- Gives the bolts of an anti-vibration mount something to screw into. The mount stands on a hollow steel bearer and carries one foot of a diesel generator's power unit.
- Datum: the mount's vertical axis.
- The bearer is a box section 200 mm wide, 50 mm high, with 5 mm walls and 5 mm inside corner radii. Its nearest open end is 378 mm from the datum, so no spanner gets inside.
- Two M12 × 20 bolts come from above, 75 mm either way across the bearer. They pass the mount's 3 mm flange and the bearer's top wall.
- The top wall has two more holes of 13.5 mm, 28 mm either way along the bearer, by which the part can be fixed.
- The mount presses down with up to 4.5 kN, straight onto the bearer. The bolts keep it in place under engine vibration.
- 900 are needed a year.

The bearer's 5 mm wall would hold fewer than three turns of an M12 thread, and loose nuts can't be held inside it. So a tapped plate goes in from the open end and is plug-welded under the top wall. It is S235, which welds to the bearer, and laser-cut, then drilled and tapped.

It is 12 mm thick. Of the 20 mm bolt, 3 mm pass the mount's flange and 5 mm the wall. The remaining 12 mm fill the plate's thread, one bolt diameter.

Across the bearer the plate measures 178 mm. The inside is 190 mm wide, but its corner radii leave 180 mm flat. A plate wider than that would ride up on them and not lie against the wall. Beyond each thread 8 mm of steel remain.

Along the bearer 90 mm are enough to back both weld holes, with 10 mm to spare at each end. One plate carries both threads, so their spacing is right before welding.

The part in CadQuery (millimetres):

```python
"""Mount pad."""

import cadquery as cq

PAD_T = 12
MOUNT_BASE_BOLTS = (-75, 75)

PAD_THREADS = [(0, y) for y in MOUNT_BASE_BOLTS]

result = (
    cq.Workplane("XY")
    .rect(90, 178)
    .extrude(PAD_T)
    .edges("|Z")
    .fillet(6)
    .cut(cq.Workplane("XY").pushPoints(PAD_THREADS).circle(12 / 2).extrude(PAD_T))
)
```
